At the top of each end wall of a kit greenhouse, two roof members and a post come together and must be joined without welding.

From the peak point, in the plane of the wall:
- The roof members fall 18° to each side and start 18 mm from the peak. The post hangs straight below, its top 43 mm down.
- Each has a slot along its inner face: 10.4 mm wide and 6.5 mm deep, behind 2 mm lips with a 6.6 mm opening. The roof members' slots run 15 mm below the lines from the peak; the post's is on its centre.
- The builder works from inside with a screwdriver.
- The roof members and those below them are joined on the ground and lifted as an arch. Held at the peak alone, that bends the joint with 10 Nm.
- Snow puts 0.15 kN into the post.
- 6,000 a year, outdoors.

The slots are already there, so the joint can hide in them: a flat hub with three arms, one for each member. Die casting in A380 gives the angles in one shot, at a volume that pays for the die.

The arms are 10 mm wide and 6 mm thick, which leaves 0.4 mm and 0.5 mm in the slots. Draft of 2° only makes them narrower toward one face, and the tips are rounded by 2 mm so that they find their way in.

Two M5 threads in each arm take screws through the slot's opening. They pull the arm against the lips, and two to an arm stop it turning.

Lifting is the hard case. An arm passes the 10 Nm on through its two screws, so all of it reaches the inner one. There a section of about 9.8 x 6 mm, less the 5 mm hole, has a modulus of 83 mm³ and sees roughly 120 MPa, under the alloy's yield of about 160. The snow adds only 5 MPa at the post arm's screw holes.

The inner corners where the arms leave the hub have a radius of 1 mm. A die casting tends to crack at sharp ones, and lifting bends the roof arms at that very place with roughly 100 MPa. The hub's sides toward the roof members stand 1 mm back from the members' ends, so that the radius stays clear of them.

The model, in CadQuery:

```python
"""Peak connector."""

import math

import cadquery as cq

STEEP, SHALLOW = 54, 18  # pitches of the two roof slopes, which are equally long
FOLD = STEEP - SHALLOW  # eave, knee and ridge all turn by this angle
SLOT = 10.4
SLOT_IN = 15
END = 18
ARM_SCREWS, ARM_T, ARM_DROP = (42, 62), 6, 12
ROOT_R = 1  # where the arms leave the hub


def slope(s, v=0):
    """The point s down a slope from a fold and v outward of it; the fold's bisector is the y axis."""
    a = math.radians(-FOLD / 2)
    return (s * math.cos(a) - v * math.sin(a), s * math.sin(a) + v * math.cos(a))


def connector_screws(peak):
    """Where the M5 screws stand: two in each arm."""
    arm = [slope(s, -SLOT_IN) for s in ARM_SCREWS]
    return arm + [(-x, y) for x, y in arm] + [(0, -ARM_DROP - s) for s in ARM_SCREWS if peak]


peak = True

tip, arm = ARM_SCREWS[1] + 10, SLOT / 2 - 0.2
side = END - ROOT_R  # the hub stands back, so that the radius clears the roof members' ends
outer, inner = slope(side, 7.5 - SLOT_IN), slope(side, -7.5 - SLOT_IN)

# right half of the outline, from the bottom up
half = [
    inner,
    slope(side, -SLOT_IN - arm),
    slope(tip, -SLOT_IN - arm),
    slope(tip, -SLOT_IN + arm),
    slope(side, -SLOT_IN + arm),
    outer,
]
if peak:
    half = [(arm, -ARM_DROP - tip), (arm, inner[1])] + half
outline = half + [(-x, y) for x, y in reversed(half)]

# the corners at the arms' ends are rounded, then the inner ones at the hub,
# which alone lie between 19 and 28 mm from the peak
profile = (
    cq.Sketch()
    .polygon(outline + outline[:1])
    .vertices()
    .filter(lambda v: v.Center().Length > tip)
    .fillet(2)
    .reset()
    .vertices()
    .filter(lambda v: 19 < v.Center().Length < 28)
    .fillet(ROOT_R)
    .reset()
)

result = (
    cq.Workplane("XY")
    .placeSketch(profile)
    .extrude(ARM_T, taper=2)
    .pushPoints(connector_screws(peak))
    .circle(5 / 2)
    .cutBlind(ARM_T)
)
```
